At the end away from the motor, a linear axis needs a cover that steadies its screw without holding it lengthwise: heat can shift the screw's end by 0.2 mm. Distances are in mm outward from the frame's end face, (y,z) from the middle of its underside.

- Frame: register 39 H7, 6 deep, at the screw (-5.75,27); dowel 4 mm, 4 proud, at (36,30); threads at least 14 deep for M5x25 screws at (32.5,36), (31,8.5), (-30,29), (-33,7.5).
- Bearing 8x22x7, from -4 to 3; behind it a 12 mm circlip on the screw, to 3.7; the screw's 6 mm hexagon tail ends at 10.5. Radial load about 20 N.
- Band end: 11.8 wide, 12.8 over its feet, at y=-9.4, z=50.4 to 53, 9 long, legs 10 apart, underside z=51.8; pressed by a 12.5x6x1.5 lever under an M3x6 set screw at y=-3.4, 3.6 out.
- Rubber buffer, its stem 4.6x5 at (-29.7,57.3); stop sleeve, 24 bore, begins at -5.
- Customer's foot: two M5 at (±20,15), outer face.

IP40; 1,500 a year.

The bearing has to slide, so its 22 H7 seat is 12.5 mm deep for a 7 mm ring: 1 mm is free in front and 4.5 behind, or 3.8 behind the circlip, against 0.2 mm of growth. Behind it an 11 mm hole gives the screw's tail 2 mm of end room and stops 4.5 mm short of the outer face, so the end stays closed.

The seat starts inside the 5 mm spigot, which keeps the cover down to 17 mm. Seat and spigot are milled in one set-up from 6061-T6 flat bar, so the bearing follows the frame's register.

Screw heads are sunk 6 mm, leaving 11 mm clamped and 14 mm of each M5x25 in the frame. The band's end lies in a closed pocket 9.5 mm deep, on an 8.4 mm anvil between its legs. The buffer's stem gets a 4.2 mm hole, a tight push fit.

The part in CadQuery (millimetres):

```python
"""End cover."""

from math import radians, sqrt, tan
import cadquery as cq

X = cq.Vector(1, 0, 0)
Z = cq.Vector(0, 0, 1)
PITCH = {1.6: 0.35, 3: 0.5, 4: 0.7, 5: 0.8, 6: 1.0}  # ISO metric coarse threads
DRILL_POINT = 140
FLAT = 180


def point_length(d, angle=DRILL_POINT):
    return 0 if angle == FLAT else d / 2 / tan(radians(angle / 2))


def bore(steps, lead_in=0, point=DRILL_POINT):
    """The room that a hole takes, with its mouth at the origin and its depth along -z."""
    # steps: (diameter, depth) from the mouth inward
    mouth, last_d = steps[0][0] / 2, steps[-1][0]
    outline, z = [(0, 0)], -lead_in
    if lead_in:
        outline.append((mouth + lead_in, 0))
    for d, depth in steps:
        outline += [(d / 2, z), (d / 2, -depth)]
        z = -depth
    outline.append((0, z - point_length(last_d, point)))
    return cq.Workplane("XZ").polyline(outline).close().revolve(360, (0, 0, 0), (0, 1, 0))


def tapped(d, depth, lead_in=0.3):
    """A blind thread with its core hole."""
    return bore(((d, depth), (d - PITCH[d], depth + 2 * PITCH[d])), lead_in)


SCREW_Y, SCREW_Z = -5.75, 27
SCREW_AXIS = (SCREW_Y, SCREW_Z)
BAND_Y = -9.4
COVER_W, COVER_BOTTOM, COVER_TOP = 82, 0.5, 62
END_COVER_T = 17
SHOULDER_R, SHOULDER_DROP = 35, 4  # the rounded edge along the cover's top
SHOULDER_RUN = sqrt(SHOULDER_DROP * (2 * SHOULDER_R - SHOULDER_DROP))
EDGE_R = 0.5
LEAD_IN = 0.5
REGISTER_D = 39
SPIGOT_D = REGISTER_D - 0.04
SPIGOT_L = 5
COVER_SCREWS = [(32.5, 36), (31, 8.5), (-30, 29), (-33, 7.5)]
END_HEAD_DEPTH = 6
COVER_SCREW_HOLE = bore(((9.5, END_HEAD_DEPTH), (5.5, END_COVER_T)), 0, FLAT)
DOWEL_AT = (36, 30)
DOWEL_OUT = 4
DOWEL_SOCKET = bore(((4.2, DOWEL_OUT + 1),), 0.3)
BUFFER_AT = (-29.7, 57.3)
BUFFER_SOCKET = bore(((4.2, 6),), 0.3)
BAND_POCKET_Y, BAND_POCKET_TOP, BAND_POCKET_R = (-16.3, -0.9), 54.4, 1.3  # wider than the band and round at the corners
BAND_POCKET_BOTTOM, BAND_POCKET_DEPTH, ANVIL_W = 50.2, 9.5, 8.4  # the band is clamped on an anvil between its legs
CLAMP_SCREW_X = 3.6
CLAMP_SCREW_Y = -3.4
CLAMP_THREAD = bore(((3, COVER_TOP - BAND_POCKET_TOP + 0.5),), 0.3, FLAT)
FOOT_HOLES = [(-20, 15), (20, 15)]
FOOT_THREAD = tapped(5, 10)
FLOAT_D = 22
FLOAT_SEAT_DEPTH = 12.5
TAIL_HEX_L = 5
TAIL_ROOM_D = 11
FLOAT_SEAT = bore(((FLOAT_D, FLOAT_SEAT_DEPTH), (TAIL_ROOM_D, FLOAT_SEAT_DEPTH + TAIL_HEX_L)), LEAD_IN, FLAT)
BAND_UNDER = 51.8


def holes(body, tool, points, outward):
    """Cuts a hole at each point of the body."""
    for p in points:
        place = cq.Location(cq.Plane(origin=p, normal=outward))
        body = body.cut(cq.Workplane(obj=tool.val().moved(place)))
    return body


def cover_plate():
    side = COVER_W / 2
    return (
        cq.Workplane("YZ")
        .moveTo(-side, COVER_TOP - SHOULDER_DROP)
        .lineTo(-side, COVER_BOTTOM)
        .lineTo(side, COVER_BOTTOM)
        .lineTo(side, COVER_TOP)
        .lineTo(-side + SHOULDER_RUN, COVER_TOP)
        .tangentArcPoint((-side, COVER_TOP - SHOULDER_DROP), relative=False)
        .close()
        .extrude(END_COVER_T)
        .edges("|X")
        .edges("<Y or >Y")
        .fillet(EDGE_R)
    )


def band_pocket():
    """Room for the band's end and its clamp, with a channel for each leg."""
    (y0, y1), (left, right) = BAND_POCKET_Y, (BAND_Y + s * ANVIL_W / 2 for s in (-1, 1))
    anvil = [(left, BAND_UNDER), (right, BAND_UNDER)]
    outer = [(right, BAND_POCKET_BOTTOM), (y1, BAND_POCKET_BOTTOM), (y1, BAND_POCKET_TOP), (y0, BAND_POCKET_TOP), (y0, BAND_POCKET_BOTTOM), (left, BAND_POCKET_BOTTOM)]
    return (
        cq.Workplane("YZ")
        .polyline(anvil + outer)
        .close()
        .extrude(BAND_POCKET_DEPTH)
        .edges("|X")
        .edges("<Z or >Z")
        .fillet(BAND_POCKET_R)
    )


# x = 0 is the face that lies on the frame
spigot = cq.Workplane("YZ").center(*SCREW_AXIS).circle(SPIGOT_D / 2).extrude(-SPIGOT_L)
cover = cover_plate().union(spigot).faces("<X").edges().chamfer(LEAD_IN)
cover = cover.cut(band_pocket())
cover = holes(cover, COVER_SCREW_HOLE, [(END_COVER_T, *p) for p in COVER_SCREWS], X)
cover = holes(cover, DOWEL_SOCKET, [(0, *DOWEL_AT)], -X)
cover = holes(cover, BUFFER_SOCKET, [(0, *BUFFER_AT)], -X)
cover = holes(cover, CLAMP_THREAD, [(CLAMP_SCREW_X, CLAMP_SCREW_Y, COVER_TOP)], Z)
cover = holes(cover, FLOAT_SEAT, [(-SPIGOT_L, *SCREW_AXIS)], -X)
cover = holes(cover, FOOT_THREAD, [(END_COVER_T, *p) for p in FOOT_HOLES], X)

result = cover
```
